A gyro on a small drone's control board has to be kept from motor vibration at about 800 Hz. Four of these mounts carry the board, one at each corner; 48,000 a year.

Heights are from the shoulder of the post that the mount stands on. The shoulder is 6.2 mm across. The post above it is 2.9 mm thick, tapers to 2.74 mm and has a small cone at its foot, 3.8 mm across at the shoulder and 0.45 mm high. The board's underside is at 1.5 mm, and the board is 1.0 mm thick. Its corner has a 3.8 mm hole, open to the outside through a 2.7 mm slot. At 7.1 mm a second mount, 4.5 mm across, stands on yours and passes down a light clamping force. The board weighs about 5 g. Crashes must not shake it loose.

The mount must be soft, keep its softness and stretch over a board's edge, so it is compression-moulded silicone. The rubber also lets the groove strip off the mould.

The silicone's hardness decides whether the mount works. Under the board, clear of its slot, each lower flange offers 10.0 mm² of rubber, 1.5 mm thick. In 50 Shore A silicone, about 2.5 MPa, four of them let 5 g bounce at about 580 Hz, which magnifies a vibration at 800 Hz about 1.1 times. In 20 Shore A, about 0.7 MPa, the bounce is at about 310 Hz and roughly a sixth gets through. The mount is therefore specified in 20 Shore A: the program's first line calls for it, and the order must repeat it. The upper flange, the waist and the board's rocking all raise these frequencies, so the gyro's noise must still be measured with the motors running. Softer flanges also pull through the board's hole more easily, so drop tests must show that they hold in a crash.

The groove is 1.0 mm high on a 3.8 mm waist, which fills the board's hole. With a 2.8 mm bore the waist's wall is 0.5 mm, so it folds flat to pass the 2.7 mm slot and then springs out behind it.

Flanges of 5.5 mm overlap the board by 0.85 mm. At 4.5 mm they would overlap by only 0.35 mm, which a crash could pull through. The lower flange is 1.5 mm thick and sets the board's height; the upper one is 0.9 mm.

Above that the body narrows to 4.5 mm, to match the mount that stands on it at 7.1 mm. A 0.4 mm chamfer in the bore lets it settle over the cone at the post's foot.

CAD program (OpenSCAD, mm):

```openscad
// Lower damper, in silicone of 20 Shore A: 50 Shore A would magnify the motors' vibration.

$fn = 96;

POST_PIN_D = 2.8;
COLLAR_TOP = 18.9;
DAMPER_D = 4.5;
FC_FLANGE_D = 5.5;  // the lower damper is wider on both faces of its board
FC_FLANGE_T = 0.9;
FC_Z = 20.4;
FC_T = 1;
FC_HOLE_D = 3.8;
DAMPER_SPLIT = 26;
ROUNDING = 0.3;

r = DAMPER_D / 2;
flange = FC_FLANGE_D / 2;
pin = POST_PIN_D / 2;
height = DAMPER_SPLIT - COLLAR_TOP;
board = FC_Z - COLLAR_TOP;
shoulder = board + FC_T + FC_FLANGE_T;

// A quarter circle, counterclockwise from the angle start.
function arc(centre, radius, start, steps = $fn / 4) =
    [for (i = [0:steps]) let (a = start + 90 * i / steps) centre + radius * [cos(a), sin(a)]];

function groove(r, waist_d, z, height) =
    [[r, z], [waist_d / 2, z], [waist_d / 2, z + height], [r, z + height]];

// A silicone grommet whose groove takes a board's corner: its outside from foot to top, then its bore back down.
module damper(outside, bore) {
    rotate_extrude()
        polygon(concat(outside, bore));
}

damper(
    concat(
        arc([flange - ROUNDING, ROUNDING], ROUNDING, -90),
        groove(flange, FC_HOLE_D, board, FC_T),
        [[flange, shoulder], [r, shoulder + flange - r]],
        arc([r - ROUNDING, height - ROUNDING], ROUNDING, 0)
    ),
    [[pin, height], [pin, 0.4], [pin + 0.4, 0]]
);
```
